A long 10 mm shaft brings the last axis's drive into a robot's wrist and ends in a small mitre gear. This part carries the shaft there. Distances are along the shaft, from the point where it crosses the wrist's axis.

- The aluminium housing has a 19 mm bore from 105 down to 38.5 mm; beyond that is an open gear chamber. From 105 to 94 mm a pocket for a motor's gearhead cuts up to 5 mm into one side of the bore.
- The mitre gear's back is at 21 mm, with a 10 × 18 × 1 mm thrust washer behind it that needs a face to run on.
- The shaft runs in two drawn-cup needle bearings, 10 × 14 × 10. One should be as near the gear as possible, the other as far back as the bore goes.
- Tooth force at the gear: about 700 N.
- In the chamber another gear turns 12 mm to one side of the shaft's centre line.
- Greased; 400 a year.

The gear wants a bearing right behind it, but the housing stops 16.5 mm short of that place. So the sleeve is pressed into the bore and reaches out into the chamber, from 105 to 22 mm. Its end face carries the thrust washer.

Turned C45 suits it. The needle cups are pressed in, and only 2.3 mm of wall remains round the front one.

The outside is 19.02 mm where it grips the bore and 18.6 mm from there on, so the free end passes the bore easily when it is pressed in. That end clears the neighbouring gear by 12 − 9.3 = 2.7 mm. Each end has a 14 mm seat, 10 mm deep; between them the bore is 11.5 mm, clear of the shaft.

With the gear overhung, the front bearing carries about 850 N, 13 mm beyond the sleeve's grip. That stresses the sleeve to 850 × 13 / 539 = 20.5 MPa, which is little for C45. Bending moves the bearing by 850 × 13³ / (3 × 210,000 × 5016) = 0.0006 mm and shear by about 0.0015 mm, 0.002 mm in all, so the sleeve is stiff enough to keep the teeth in line.

CAD program (CadQuery, mm):

```python
"""Roll sleeve, along z. The wrist's axis is at z = 640, so the sleeve's ends, 105 and 22 mm from it, are at z = 535 and 618."""

import cadquery as cq

SNUG = 0.02
SHIM = 1
NEEDLE_OUTSIDE, NEEDLE_WIDTH = 14, 10  # HK 1010 runs on a hardened and ground journal
FOREARM_LENGTH = 640
BEAM_END = 535
MITRE_BACK = 21  # from the apex to the hub's end
SLEEVE_D, SLEEVE_END = 19, FOREARM_LENGTH - MITRE_BACK - SHIM  # it carries the roll shaft right behind its mitre gear
ROLL_BEARINGS_AT = (BEAM_END, SLEEVE_END - NEEDLE_WIDTH)
CHAMFER = 0.3

seat_r = (SLEEVE_D + SNUG) / 2
seat_end = FOREARM_LENGTH - 40
front_r = (SLEEVE_D - 0.4) / 2
step_chamfer = (seat_r - front_r) / 2  # half of the small step
needle_r = NEEDLE_OUTSIDE / 2
bore_r = 11.5 / 2
bore_start, bore_end = BEAM_END + NEEDLE_WIDTH, ROLL_BEARINGS_AT[1]

outside = [
    (seat_r - CHAMFER, BEAM_END),
    (seat_r, BEAM_END + CHAMFER),
    (seat_r, seat_end - step_chamfer),
    (seat_r - step_chamfer, seat_end),
    (front_r, seat_end),
    (front_r, SLEEVE_END - CHAMFER),
    (front_r - CHAMFER, SLEEVE_END),
]
inside = [
    (needle_r + CHAMFER, BEAM_END),
    (needle_r, BEAM_END + CHAMFER),
    (needle_r, bore_start),
    (bore_r + CHAMFER, bore_start),
    (bore_r, bore_start + CHAMFER),
    (bore_r, bore_end - CHAMFER),
    (bore_r + CHAMFER, bore_end),
    (needle_r, bore_end),
    (needle_r, SLEEVE_END - CHAMFER),
    (needle_r + CHAMFER, SLEEVE_END),
]

result = (
    cq.Workplane("XZ")
    .polyline(outside + inside[::-1])
    .close()
    .revolve(360, (0, 0, 0), (0, 1, 0))
)
```
